Close the upper side opening of a robot's electronics hull against drips and fingers; 600 are needed a year. Take y along the robot from the middle of the opening and z from the floor. The plate lies against two upright flanges that span y = 140 to 160 on each side and end at z = 357.5, just under a fixed deck. Each flange has M5 threads at y = ±152, z = 222 and 346. A battery door below fills the opening up to z = 232.5 between y = ±141.5, and up to 213.5 beyond that. An outer wing overhangs the plate down to z = 243, so no screwdriver reaches the upper threads once the wing is on, though hardware can be put in them earlier. The plate must come off for service with the wing in place, and carries no load.

The upper threads can't be reached later, so I put low shoulder studs in them first and let the plate slide up behind their heads. Two open slots, 9 mm wide, take the 8 mm shoulders. Only the two lower screws are then driven, at z = 222, below the wing. The battery door must be off whenever the plate goes on or comes off: the plate has to drop 18 mm to clear the studs' 13 mm heads, and the door stands 0.5 mm below it.

Those screws need material beside the battery door, so the plate has an ear at each lower corner that reaches down to z = 214. Between the ears its edge stops at 233, which leaves 0.5 mm to the door. The screw holes are 6.5 mm for M5, to absorb the spread of a welded hull.

With no load to carry, 2 mm aluminium 5052 is enough. The plate is a flat laser-cut blank with no folds, powder coated, and 320 mm wide to cover both flanges fully.

CAD program (FreeCAD, mm):

```python
"""Side plate. Slides up under the wing, its slots behind the heads of two studs, and is screwed by its ears."""

import math

import FreeCAD as App
import Part
from FreeCAD import Vector

DECK_Z = 360
SHEET = 2
UNDER_DECK = DECK_Z - SHEET
PANEL_HOLE = 6.5  # for M5, with play for the welded frame
HULL_Y = 140
HULL_FLANGE = 20
HULL_TOP = UNDER_DECK - 0.5
SIDE_SCREW_Y = 152
SIDE_SCREW_Z = (222, 346)
DOOR_TOP = 232.5
SIDE_EAR_Z = 214


def outline(corners):
    """A face of one polygon in the YZ plane. A third number at a corner is its radius."""
    points = [Vector(0, c[0], c[1]) for c in corners]
    bends = []  # each corner as its point, or as the three points of its arc
    for i, corner in enumerate(corners):
        point = points[i]
        if len(corner) == 2:
            bends.append([point])
            continue
        radius = corner[2]
        before = (points[i - 1] - point).normalize()
        after = (points[(i + 1) % len(points)] - point).normalize()
        half_angle = before.getAngle(after) / 2
        setback = radius / math.tan(half_angle)
        middle = point + (before + after).normalize() * (radius / math.sin(half_angle) - radius)
        bends.append([point + before * setback, middle, point + after * setback])
    edges = []
    for i, bend in enumerate(bends):
        edges.append(Part.LineSegment(bends[i - 1][-1], bend[0]).toShape())
        if len(bend) == 3:
            edges.append(Part.Arc(*bend).toShape())
    return Part.Face(Part.Wire(edges))


def both_sides(half):
    """The corners of one side, and their mirror images across y = 0 on the way back."""
    return [*half, *[(-c[0], *c[1:]) for c in reversed(half) if c[0]]]


def side_panel(edge, screw_z):
    panel = outline(both_sides(edge)).extrude(Vector(SHEET, 0, 0))
    for y, z in both_sides([(SIDE_SCREW_Y, screw_z)]):
        panel = panel.cut(Part.makeCylinder(PANEL_HOLE / 2, SHEET, Vector(0, y, z), Vector(1, 0, 0)))
    return panel


end, ear, (screw, stud), slot = HULL_Y + HULL_FLANGE, HULL_Y + SHEET, SIDE_SCREW_Z, 4.5
fork_slot = [(SIDE_SCREW_Y + slot, HULL_TOP, 2), (SIDE_SCREW_Y + slot, stud - 5, 4), (SIDE_SCREW_Y - slot, stud - 5, 4), (SIDE_SCREW_Y - slot, HULL_TOP, 2)]

result = side_panel([(ear, DOOR_TOP + 0.5), (ear, SIDE_EAR_Z), (end, SIDE_EAR_Z, 3), (end, HULL_TOP, 1), *fork_slot], screw)
Part.show(result)
```
